A motor's rotor needs a place at each end where metal can be removed for balancing. The same piece should also close the ends of the magnet rows. Two a motor, 40,000 a year, identical front and rear.

Measure from the core's end face, outward:
- Steel shaft seat 35.05 in diameter.
- Magnets: feet at radius 34.3, crowns at 38.3. Don't short their field.
- Front bearing: face at 7 mm, inner ring 40 across. The stack's length varies by a few tenths, and the piece must never touch the bearing.
- A fixed plate with a 55 bore lies from 3 to 7 mm. Its screw tips come within 2.2 mm of the core, no nearer the axis than radius 36.5.
- At the rear, a 39 mm shaft collar backs the piece; we place the collar to suit.

Speed to 4000 rpm, temperature to 120 °C.

Steel would lead the magnets' field round their ends, so the ring is aluminium 6061. It is fully round and simple, so it is turned from bar.

A rim 71 across and 1.2 thick covers the magnets' feet by 1.2 mm. It runs 1 mm inside the screw tips and ends 1 mm short of them along the axis as well.

Balancing takes metal from the hub, 52 across and 5 long. It turns inside the plate's 55 bore with 1.5 mm all round.

A nose 40 across brings the length to 5.8. That leaves 1.2 mm to the bearing, more than the stack varies. If the ring ever moved, the nose would meet only the inner ring, which turns with it.

The bore is 34.97, so 0.08 tight. Aluminium outgrows the shaft by 0.04 at 120 °C, and half the grip remains.

The model, in OpenSCAD:

```openscad
// Balance ring.

$fn = 192;

LEAD = 0.5;  // lead-in chamfer
CORE_FRONT = 29;
FRONT_BEARING = [30, 62, 16, 40];
FRONT_BEARING_Z = 6;
RETAINER_Z = FRONT_BEARING_Z + FRONT_BEARING[2];
CORE_SEAT = 35;
CORE_TIGHT = 0.05;

// its rim runs inside the tips of the retainer screws; still 0.04 tight at 120 C
BALANCE_D = 71;
BALANCE_T = 1.2;
BALANCE_HUB = 52;
BALANCE_HUB_L = 5;
BALANCE_TIGHT = 0.08;

STACK_FLOAT = 1.2;  // the front ring is shrunk home on the stack, whatever its length, and its nose stays clear of the front bearing
BALANCE_L = CORE_FRONT - RETAINER_Z - STACK_FLOAT;

BALANCE_NOSE_R = FRONT_BEARING[3] / 2;
BALANCE_BORE_R = (CORE_SEAT + CORE_TIGHT - BALANCE_TIGHT) / 2;

// (radius, z), from the nose down to the rim
BALANCE_OUTSIDE = [
    [BALANCE_NOSE_R - 0.3, BALANCE_L],
    [BALANCE_NOSE_R, BALANCE_L - 0.3],
    [BALANCE_NOSE_R, BALANCE_HUB_L],
    [BALANCE_HUB / 2, BALANCE_HUB_L],
    [BALANCE_HUB / 2, BALANCE_T],
    [BALANCE_D / 2, BALANCE_T],
    [BALANCE_D / 2, 0]
];

// (radius, z), from the back up to the nose
BALANCE_BORE = [
    [BALANCE_BORE_R + LEAD, 0],
    [BALANCE_BORE_R, LEAD],
    [BALANCE_BORE_R, BALANCE_L - LEAD],
    [BALANCE_BORE_R + LEAD, BALANCE_L]
];

module ring() {
    rotate_extrude()
        polygon(concat(BALANCE_OUTSIDE, BALANCE_BORE));
}

ring();
```
